- A food tray slides 240 mm in and out between two steel walls. This part, one on each wall, guides a plastic runner on the tray's side and keeps the tray from tipping when it is out.
- Datum: the corner of wall and floor, at the floor's front edge.
- Runner: 30.5 mm high, standing on the floor. Its outer face is 2.0 mm from the wall, and its long edges have 1.2 mm chamfers.
- Tray: its side is 11 mm from the wall and its top 32 mm above the floor.
- Fully out, the runner's rear end is 133 mm behind the datum; fully in, it is 373 mm behind.
- Load: 65 N upward at the runner's rear end, from a hand leaning on one corner of the run-out tray.
- Wet and washed daily. 2,000 a year.

The runner needs a smooth side face and a stop above it. One angle gives both: 304 sheet, 1.52 mm thick, laser-cut and folded once, then spot-welded to the wall.

- **Side play:** the runner is 2.0 mm from the wall, so the sheet leaves 0.48 mm.
- **Height:** the lip's underside is 31.0 mm above the floor, 0.48 mm over the runner.
- **Lip:** 8.5 mm from the wall. It covers 6.5 mm of the runner and stays 2.5 mm clear of the tray.
- **Strength:** 65 N at the lip's edge, 5.5 mm from the bend and shared by 20 mm of length, gives 360 N mm / 7.7 mm³ = 47 MPa.
- **Length:** 361 mm, starting at the floor's front edge, so that 132 mm of runner is still held when the tray is out.

The upright leg ends 0.5 mm above the floor, and the lip's free corners are rounded.

The model, in build123d:

```python
"""Rail. x = 0 is the wall, y = 0 the middle of the rail's length, z = 0 the top of its lip, 32.5 mm above the floor."""

import math
from build123d import *

SHEET = 1.52
DECK_Z = 89
RAIL_YS, RAIL_TOP, RAIL_LIP = (-381, -20), 121.5, 8.5


def toward(a, b):
    """The direction from a to b, in degrees."""
    return math.degrees(math.atan2(b[1] - a[1], b[0] - a[0]))


def step(point, angle, along, across=0):
    """The point that lies so far along that direction, and so far to the left of it."""
    c, s = math.cos(math.radians(angle)), math.sin(math.radians(angle))
    return point[0] + along * c - across * s, point[1] + along * s + across * c


def turn_at(a, b, c):
    return (toward(b, c) - toward(a, b) + 180) % 360 - 180


def beside(points, distance, closed=False):
    """The line through (a, b) or (a, b, corner radius), moved to its left."""
    moved = []
    for k, p in enumerate(points):
        before, after = points[k - 1], points[(k + 1) % len(points)]
        if not closed and k in (0, len(points) - 1):
            moved.append(step(p, toward(before, p) if k else toward(p, after), 0, distance))
            continue
        turn = turn_at(before, p, after)
        corner = step(p, toward(before, p) + turn / 2, 0, distance / math.cos(math.radians(turn / 2)))
        moved.append((*corner, p[2] - distance * math.copysign(1, turn)) if len(p) > 2 else corner)
    return moved


def outline(points):
    """The face inside the corners (a, b) or (a, b, radius)."""
    corners = []
    for k, p in enumerate(points):
        before, after = points[k - 1], points[(k + 1) % len(points)]
        if len(p) > 2 and p[2] > 0:
            way, turn = toward(before, p), turn_at(before, p, after)
            back = p[2] * math.tan(math.radians(abs(turn) / 2))
            bulge = math.copysign(p[2] / math.cos(math.radians(turn / 2)) - p[2], turn)
            corners.append([step(p, way, -back), step(p, way + turn / 2, 0, bulge), step(p, way + turn, back)])
        else:
            corners.append([p[:2]])
    edges = []
    for corner, following in zip(corners, corners[1:] + corners[:1]):
        if len(corner) == 3:
            edges.append(Edge.make_three_point_arc(*corner))
        if math.dist(corner[-1], following[0]) > 1e-6:
            edges.append(Edge.make_line(corner[-1], following[0]))
    return Face(Wire(edges))


def bent(points, thickness, radius=None):
    """The section of a sheet that is folded along these corners; the metal lies to their left."""
    radius = radius or thickness
    turns = [turn_at(*points[k - 1:k + 2]) for k in range(1, len(points) - 1)]
    near = [points[0], *((*p, radius + thickness * (t > 0)) for p, t in zip(points[1:], turns)), points[-1]]
    return outline(near + beside(near, thickness)[::-1])


def prism(face, low, high, plane=Plane.XY, mode=Mode.ADD):
    """Extrudes a face, or the outline of a list of corners, between two heights over the plane."""
    face = outline(face) if isinstance(face, list) else face
    extrude(plane.offset(low) * face, high - low, dir=plane.z_dir, mode=mode)


top_width = RAIL_LIP
drop = RAIL_TOP - DECK_Z - 0.5
length = RAIL_YS[1] - RAIL_YS[0]
corner = 4.5

with BuildPart() as angle:
    prism(bent([(top_width, 0), (0, 0), (0, -drop)], SHEET), -length / 2, length / 2, Plane.XZ)
    prism([(-1, -length / 2), (top_width, -length / 2, corner), (top_width, length / 2, corner), (-1, length / 2)], -drop, 0, mode=Mode.INTERSECT)

result = angle.part
```
